Two compression springs drive the snap action of a transfer switch by pushing on the end of a lever. The part wanted is the cross pin through which they push.

- The lever has two plates, 2.5 mm thick with inner faces 10 mm apart, each with a 6 mm hole.
- Outside each plate a flat spring guide, 2.5 mm thick, sits astride the pin, centred 9 mm from the lever's middle. Its fork is 6.2 mm wide and open below.
- The guides are set on from above after the pin is in the lever. They must not wander off its ends.
- Each guide presses down with 210 to 365 N, and rocks on the pin as the lever swings 10°.
- The springs begin 7.5 mm above the pin's axis; nothing on the pin may reach them.
- 12,000 pins a year, in a dry cabinet.

Because the pin goes in from one side through both plates, it cannot have a head at each end. It is a plain 5.9 mm pin, 25.9 mm long, with a groove near each end for a 5 mm retaining clip. The clips are 11 mm across and stay below the springs.

The grooves start 10.45 mm from the middle. Between plate and clip that leaves 2.95 mm for a 2.5 mm guide, so the guide can rock but not walk off. The grooves also lie outside the guides, where the pin carries no bending.

The load acts 9 - 6.25 = 2.75 mm outside the middle of a plate: 365 x 2.75 / 20.2 mm³ = 50 MPa, which is light work for bolt steel 23MnB4. The pin is cut and chamfered on a header and its grooves are rolled, so nothing is turned. It is zinc-plated.

The part in build123d (millimetres):

```python
"""Tip pin."""

from build123d import *

CUT = Mode.SUBTRACT
EDGE = 0.4  # chamfer on the ends of pins
SMALL_GROOVE = (5, 0.75)
LEVER_PIN = 6
PIVOT_PLAY = 0.1
GUIDE_T = 2.5
GUIDE_OFFSET = 9
TIP_CLIP = GUIDE_OFFSET + GUIDE_T / 2 + 0.2
TIP_END = TIP_CLIP + 2.5


def circles(z, diameter, *centres):
    with BuildSketch(Plane.XY.offset(z), mode=Mode.PRIVATE) as sketch:
        with Locations(*(centres or [(0, 0)])):
            Circle(diameter / 2)
    return sketch.sketch


def outline(z, corners, r=0, plane=Plane.XY):
    with BuildSketch(plane.offset(z), mode=Mode.PRIVATE) as sketch:
        Polygon(*corners, align=None)
        if r:
            fillet(sketch.vertices(), r)
    return sketch.sketch


def half_section(corners):
    """The (radius, height) outline of a round piece, to revolve about z."""
    return outline(0, corners, plane=Plane.XZ)


def groove(z, diameter, width):
    """The half section of a groove that begins at z."""
    return half_section([(diameter / 2, z), (diameter + 2, z), (diameter + 2, z + width), (diameter / 2, z + width)])


with BuildPart() as pin:
    extrude(circles(0, LEVER_PIN - PIVOT_PLAY), TIP_END, both=True)
    chamfer(pin.edges().filter_by(GeomType.CIRCLE), EDGE)
    for z in (TIP_CLIP, -TIP_CLIP - SMALL_GROOVE[1]):
        revolve(groove(z, *SMALL_GROOVE), Axis.Z, mode=CUT)

result = pin.part
```
